Needed: 2,000 a year, one for each motor of a lighting drone. Three motor leads drop from the motor's base into a hollow beam, and rain must not follow them.

Datum: the joint face between motor and beam, on the hole's axis.
- Beam: a 6.5 mm hole, 8.5 mm deep from the joint, which then opens into a wire channel 9 mm wide and another 11.5 mm deep.
- Motor base: a 6.5 mm hole too, 1.5 mm high above the joint before it opens into the winding space. Nothing may stand higher there.
- Leads: three of 1.7 mm, straight through; in the channel they turn sideways.
- When a motor is replaced, the seal should come out with it, and the leads' 2.8 mm plugs follow through the beam's hole.
- Beam up to 85 °C, air down to -20 °C, splashing water.

The seal has to block the beam's hole yet leave with the motor. So it is one silicone plug through both parts, 6.3 mm thick: a body in the beam, with a band 7 mm thick round it, and a neck that is bonded into the motor's base.

The body is 10.8 mm long. It passes the 8.5 mm hole with 0.1 mm of play all round and stands 2.3 mm into the channel, where the leads begin to turn. The band is 2 mm high and lies halfway down the beam's hole. Its 0.5 mm of oversize seals the hole and presses the rubber on the leads. The lower end tapers over 1 mm, and the band's flanks over 0.5 mm, so that the seal enters easily when the motor is set down.

The neck is 1.5 mm high and ends level with the floor of the winding space. A neck that is only pressed in does not bring the seal out with the motor. At 0.3 mm oversize over 1.5 mm, against a body 0.5 mm oversize over the whole 8.5 mm, the beam grips about ten times as hard, and the motor comes off the neck and drags the seal out by the leads. Even the band alone grips twice as hard as such a neck (0.5 x 2 against 0.3 x 1.5).

So the neck is bonded with neutral-cure silicone adhesive, which gives off no acid to corrode the windings. Its 0.1 mm of play all round is for the adhesive, which a press fit would wipe off. At a pressure of about 0.5 MPa and a friction of 1, the band's 41 mm² hold the seal in the beam with 20 N; the bond's 30 mm² carry 30 N at 1 MPa, so the seal leaves with the motor. Neck and hole are cleaned with alcohol first, and surplus adhesive is wiped off the joint. It must cure before the motor is set down, or it could stick the seal to the beam.

Three 1.7 mm holes lie on a radius of 1.3 mm. That leaves webs of 0.55 mm between them and 1 mm outside, 1.35 mm at the band. The plug is compression moulded, with pins for the holes. The mould parts at the upper edge of the band's full thickness, which keeps the flash off its middle.

The part in build123d (millimetres):

```python
"""Motor lead seal. z runs up from its lower end, which lies 10.8 below the joint between motor and beam."""

import math
from build123d import *

BEAM_H = 20
WIRE_HOLE = (-13.5, 6.5)
CHANNEL_H = 11.5
TUNNEL_Z = 7.8


def tan(degrees):
    return math.tan(math.radians(degrees))


def rounded(points, z=0):
    """A closed wire through corners (x, y, radius) at height z."""
    spots, arcs, ends = [Vector(x, y, z) for x, y, _ in points], [], []
    for k, (here, (_, _, r)) in enumerate(zip(spots, points)):
        back, on = (spots[k - 1] - here).normalized(), (spots[(k + 1) % len(spots)] - here).normalized()
        half = math.acos(back.dot(on)) / 2
        a, b = here + back * (r / math.tan(half)), here + on * (r / math.tan(half))
        ends.append((a, b))
        arcs.append([Edge.make_three_point_arc(a, here + (back + on).normalized() * (r / math.sin(half) - r), b)] if r else [])
    return Wire([e for k, arc in enumerate(arcs) for e in (*arc, Edge.make_line(ends[k][1], ends[(k + 1) % len(ends)][0]))])


def rod(d, zs, at=(0, 0), draft=0):
    """A round boss or hole; it narrows from the first z toward the second."""
    height, base = abs(zs[1] - zs[0]), Plane((*at, zs[0]), (1, 0, 0), (0, 0, zs[1] - zs[0]))
    return Solid.make_cone(d / 2, d / 2 - height * tan(draft), height, base) if draft else Solid.make_cylinder(d / 2, height, base)


def turned(profile):
    """A body of revolution about z on corners (radius, z) or (radius, z, corner radius)."""
    return Solid.revolve(Plane.XZ * Face(rounded([(*c, 0)[:3] for c in profile])), 360, Axis.Z)


def cut(shapes):
    add(shapes, mode=Mode.SUBTRACT)


PHASE_D = 1.7
SEAL_OVER = 0.25
SEAL_PLAY, BAND_H = 0.1, 2  # only a band is oversize, so that the beam lets the seal go with the motor
PHASE_Z = TUNNEL_Z + 1.4
PHASE_RISERS = [(1.3 * math.cos(math.radians(a)), 1.3 * math.sin(math.radians(a))) for a in (120, 0, 240)]
LEAD_CHANNEL_Z = 1.5

r, h = WIRE_HOLE[1] / 2 + SEAL_OVER, BEAM_H - PHASE_Z
top = h + LEAD_CHANNEL_Z  # the neck stands in the motor's base, above the joint, and is bonded there
shank, middle = WIRE_HOLE[1] / 2 - SEAL_PLAY, h - (BEAM_H - CHANNEL_H) / 2  # the band lies halfway down the beam's hole
with BuildPart() as seal:
    add(turned(((0, 0), (r - 0.5, 0), (shank, 1), (shank, middle - BAND_H / 2), (r, middle - BAND_H / 4), (r, middle + BAND_H / 4), (shank, middle + BAND_H / 2), (shank, top), (0, top))))
    cut([rod(PHASE_D, (0, top), at) for at in PHASE_RISERS])

result = seal.part
```
